We need a cover for the transfer gears on the outside of a small track drive. It keeps grease in, and rain and grit out.

Measure from the side plate's flat outer face and the drive axle's centre. Three gears, 32 mm over the tips, stand in a straight row at 0, 30 and 60 mm, and reach 5.2 mm out of the face. The two end gears have circlips that sweep a radius of 9.1 mm, and their shafts and the middle gear's pin end 7.35 mm from the face.

Stay on the plate: it is 47.6 mm high and runs on 28 mm beyond the drive axle. Don't stand out more than 12 mm, since the cover is the pod's outermost part and will scrape along walls. We build 200 a year and won't pay for a casting tool.

With no money for a tool, I mill the cover from 6061-T6 and anodise it.

The outline is a slot with 63.5 mm between its end centres and a 22.2 mm radius: 107.9 × 44.4 mm and 9.4 mm high. The inside is stepped to keep it low. A room of 16.6 mm radius and 5.7 mm depth clears the gears by at least 0.6 mm round the tips and by 0.5 mm above. Only a narrower channel, 10 mm in radius, goes down to 7.8 mm for circlips and shaft ends. That leaves a 1.6 mm roof there and full metal under the screw heads.

Eight M2.5 screws sit in counterbores 2.7 mm deep, so no head can catch. A 1 mm rebate inside a 0.6 mm rim takes a soft gasket, and the rim seats on the plate and sets the squeeze. The outer edge is rounded 1 mm for the walls it will meet.

CAD program (FreeCAD, mm):

```python
"""Gear cover; z = 0 is the side plate's outer face, the drive axle stands at x = 144.45, and the row of gears runs from it toward -x."""

import FreeCAD as App
import Part
from FreeCAD import Vector

LENGTH = 384.2
END_D = 95.3  # over the cleats, round each wheel
CENTRES = LENGTH - END_D
DRIVE_X = CENTRES / 2
GASKET_GAP = 1  # depth of the rebates that squeeze the gaskets
GASKET_LAND = 0.6  # rim outside a rebate, which seats metal on metal
THREADS = {2.5: (0.45, 2.05, 2.7), 3: (0.5, 2.5, 3.4), 4: (0.7, 3.3, 4.5), 5: (0.8, 4.2, 5.3), 12: (1, 11, 12.5)}
COUNTERBORE = (4.8, 2.7)  # diameter and depth, for ISO 4762 M2.5
COVER_CENTRES = 63.5
COVER_X = DRIVE_X - COVER_CENTRES / 2
COVER_R = 22.2
COVER_T = 9.4
COVER_EDGE_R = 1
COVER_SCREW_R = 19.1
GEAR_ROOM = (16.6, 5.7)  # radius and depth; it ends under the counterbores
CLIP_ROOM = (10, 7.8)  # for the circlips and shaft ends
THROUGH_SCREWS = [(DRIVE_X - COVER_CENTRES, side * COVER_SCREW_R) for side in (1, -1)]  # these go on into the housing
COVER_SCREWS = [(x, side * COVER_SCREW_R) for x in (COVER_X, DRIVE_X) for side in (1, -1)] + [
    (COVER_X + side * (COVER_CENTRES / 2 + COVER_SCREW_R), 0) for side in (1, -1)]


def from_above(points, z):
    return [Vector(x, y, z) for x, y in points]


def cover_outline(r, centres=COVER_CENTRES):
    left, right = DRIVE_X - centres, DRIVE_X
    outline = [
        Part.LineSegment(Vector(left, -r, 0), Vector(right, -r, 0)),
        Part.Arc(Vector(right, -r, 0), Vector(right + r, 0, 0), Vector(right, r, 0)),
        Part.LineSegment(Vector(right, r, 0), Vector(left, r, 0)),
        Part.Arc(Vector(left, r, 0), Vector(left - r, 0, 0), Vector(left, -r, 0)),
    ]
    return Part.Face(Part.Wire([g.toShape() for g in outline]))


cover = cover_outline(COVER_R).extrude(Vector(0, 0, COVER_T))
cover = cover.makeFillet(COVER_EDGE_R, [e for e in cover.Edges if e.CenterOfMass.z > COVER_T - 0.01])
for r, depth in ((COVER_R - GASKET_LAND, GASKET_GAP), GEAR_ROOM, CLIP_ROOM):
    cover = cover.cut(cover_outline(r).extrude(Vector(0, 0, depth)))
down = Vector(0, 0, -1)
for p in from_above(THROUGH_SCREWS + COVER_SCREWS, COVER_T):
    cover = cover.cut(Part.makeCylinder(COUNTERBORE[0] / 2, COUNTERBORE[1], p, down))
    cover = cover.cut(Part.makeCylinder(THREADS[2.5][2] / 2, COVER_T, p, down))

result = cover
Part.show(result)
```
